Two parallel side members form the arm that raises a treatment chair's seat. All distances run back from the front pivot.

- Pivots at 0 and 480 mm, each in a welded-in sleeve of 24.8 mm diameter and 36 mm length.
- Cross members, 40 × 40 mm, welded to the inner side at 286 and 420 mm; the lift actuator pushes at the first.
- Top cover held by M5 rivet nuts (6.9 mm body) at 90 and 370 mm; cable clips on the same kind of nut below, at the same places; an earth screw below at 160 mm.
- Worst load, with a patient sitting on the seat's side edge: 3,500 N square to the member at the rear pivot.
- Beyond either pivot, stay within 40 mm of its axis.
- 400 a year, indoors.

The bending is greatest at the actuator's cross member: 3,500 N × 194 mm = 680 N m. Stock box section of 50 × 30 × 2.5 mm, standing on edge, sees about 150 MPa there. In S355 that is 2.4 times under yield, and the closed section also resists the twist of an off-centre patient.

The tube is sawn to 520 mm, 20 beyond each pivot, which leaves metal round the sleeves; its end corners lie about 32 mm from the axis, inside the room given. The sleeve holes are 25 mm, through both side walls, so each sleeve is welded twice. The 7 mm rivet-nut holes at 90 and 370 go straight through top and bottom in one stroke of the drill, and serve cover and clips alike. Both lie away from the peak moment. The earth hole at 160 is in the lower wall only. With every hole on a centreline, one drilling jig and one piece serve both sides.

CAD program (FreeCAD, mm):

```python
"""Arm tube."""

import FreeCAD as App
import Part
from FreeCAD import Vector

BEAM_TUBE = (50, 30, 2.5)
RIVET_HOLE = 7
BOSS_HOLE = 25
ARM_EARTH_Y = -160
ARM_LENGTH = 480
ARM_OVER = 20
ARM_SCREW_Y = (-90, -370)

X = Vector(1, 0, 0)
Z = Vector(0, 0, 1)


def bore(shape, point, direction, d, depth):
    return shape.cut(Part.makeCylinder(d / 2, depth, Vector(*point), direction))


def rounded_bar(width, height, radius, start, end):
    bar = Part.makeBox(height, end - start, width, Vector(-height / 2, start, -width / 2))
    return bar.makeFillet(radius, [e for e in bar.Edges if e.BoundBox.YLength > 1])


def tube(section, start, end):
    """Stock box section along y; its width lies along z."""
    width, height, wall = section
    outer = rounded_bar(width, height, 2 * wall, start, end)
    inner = rounded_bar(width - 2 * wall, height - 2 * wall, wall, start, end)
    return outer.cut(inner)


def lift_tube(section):
    side = tube(section, -ARM_LENGTH - ARM_OVER, ARM_OVER)
    for y in (0, -ARM_LENGTH):
        side = bore(side, (-section[1] / 2, y, 0), X, BOSS_HOLE, section[1])
    return side


side = lift_tube(BEAM_TUBE)
for y in ARM_SCREW_Y:
    side = bore(side, (0, y, BEAM_TUBE[0] / 2), -Z, RIVET_HOLE, BEAM_TUBE[0])
side = bore(side, (0, ARM_EARTH_Y, 0), -Z, RIVET_HOLE, BEAM_TUBE[0])

result = side
Part.show(result)
```
